Under a generator set, a closed steel basin surrounds the fuel tank and catches any leak. Design the basin's floor.

- The side walls are 1,102 mm apart and the end walls 2,912 mm. Lengths below count from the end wall nearer the cable bay.
- The floor rests on four cross bars, 50 mm wide and 10 mm high, with their middles at 150, 1,040, 1,930 and 2,820 mm.
- Above each bar stands a channel-shaped tank foot with two 3 mm legs, 110 mm over the outside and 1,000 mm long. The full tank weighs about 2.2 t.
- Stiffening angles cross the floor on 4 mm toes that start at 640, 1,530 and 2,420 mm.
- The basin is tested with air at 0.21 bar and must not yield or leak.
- The underside faces a damp concrete pad; the top may lie under diesel.
- Yearly need: 300.

The leak test sets the thickness. The widest unsupported strip runs from a foot's leg at 205 mm to the first angle at 640 mm, so it spans 435 mm. In 3 mm plate, held at both edges, that gives 0.021 × 435² / (2 × 3²) = 221 MPa. S235 yields at 235 MPa, so the margin is thin. At 2.5 mm the stress would be 318 MPa.

The tank's weight asks less. Each of eight legs carries about 2.7 N/mm and lands 28.5 mm outside the edge of its bar: 2.7 × 28.5 × 6 / 3² = 51 MPa.

The floor is one flat rectangle of 1,102 × 2,912 mm, laser cut. It fits a standard 3,000 × 1,500 mm sheet, so no seam crosses it. It has no holes either, which leaves only the welds round its edge to be made tight. It is painted after welding.

CAD program (FreeCAD, mm):

```python
"""Basin floor."""

import FreeCAD as App
import Part
from FreeCAD import Vector

HALF = 635  # half the width of tank, skid and housing
TANK_LENGTH = 3835
TANK_T = 4
TANK_FLANGE = 84
BASIN_HALF = HALF - TANK_FLANGE
END_WALL_Y = 15
BASIN_Y = (900, TANK_LENGTH - END_WALL_Y)  # the bay behind the basin is open for the site's cables
LINER_T = 3

floor = Part.makeBox(
    2 * BASIN_HALF,
    BASIN_Y[1] - BASIN_Y[0] - 2 * TANK_T,
    LINER_T,
    Vector(-BASIN_HALF, 0, 0),
)

result = floor
Part.show(result)
```
